At the end of a breaker's main switching shaft, a pair of these turns with the shaft and moves a link that works the signal switches; 40,000 are needed a year. The shaft ends in a seat of 11.94 mm diameter, 8.3 mm long, with a flat 5 mm above its axis, behind it an 18 mm shoulder and in its end an M6 screw with a washer; the link is 2 mm thick, runs in a 2.5 mm gap between the pair, which an M12 washer between their hubs keeps open, and hangs on a 4 mm peg 30 mm from the axis, 45° below the forward horizontal. The link needs under 20 N, but the shaft snaps through 50° in about 30 ms, so the pair must not work loose.

The load is small: 20 N at 30 mm is 0.6 N m. What matters is a seat without slack. The bore is D-shaped: its flat meets the shaft's with 0.06 mm of clearance, sets the angle to about 1° and can carry the torque, with about 180 N at the edge of the flat, shared by two levers. That clearance alone would let the levers rock by over 0.5 mm each way at the peg, so it is the end screw's clamping that takes out the slack.

Each lever is blanked from 3 mm S355 and zinc plated. Two of them with the 2.5 mm washer make 8.5 mm on a seat of 8.3 mm, so at nominal sizes the end screw clamps the stack against the shoulder and not against the shaft's end. But 0.2 mm to spare is too little: the washer may be 0.2 mm thin and each lever about as much, which leaves a stack of 7.9 mm, 0.4 mm shorter than the seat, and the levers loose. So the shaft's designer is asked to shorten the seat by 0.8 mm, to 7.5 mm. Even the thinnest stack then stands 0.4 mm proud of it, and the outer lever still has 2 mm of its thickness on the flat, 1.2 mm of that at full width before the 0.8 mm chamfer of the shaft's end. The levers themselves stay 3 mm thick, which keeps the link's gap in its place.

The hub has a radius of 10.5 mm, which covers the 18 mm shoulder. The outline tapers to a radius of 6 mm round the peg's hole and leaves 4 mm of metal there. The levers are flat and identical, so one tool makes both.

CAD program (OpenSCAD, mm):

```openscad
// End lever.

$fn = 96;

RUN = 0.06;  // a running pin is so much under its hole
LINK_T = 3;
CRANK = 30;
PEG_D = 4;
END_D = 18;
END_HUB = 10.5;
END_SEAT = 12;
END_FLAT = 5;
END_PIN = CRANK * [cos(225), sin(225)];

module end_flat() {
    translate([-END_D, END_FLAT])
        square([2 * END_D, END_D - END_FLAT]);
}

module seat() {
    difference() {
        circle(d = END_SEAT);
        translate([0, RUN]) end_flat();
    }
}

module lever() {
    linear_extrude(LINK_T)
        difference() {
            hull() {
                circle(END_HUB);
                translate(END_PIN) circle(6);
            }
            seat();
            translate(END_PIN) circle(d = PEG_D);
        }
}

lever();
```
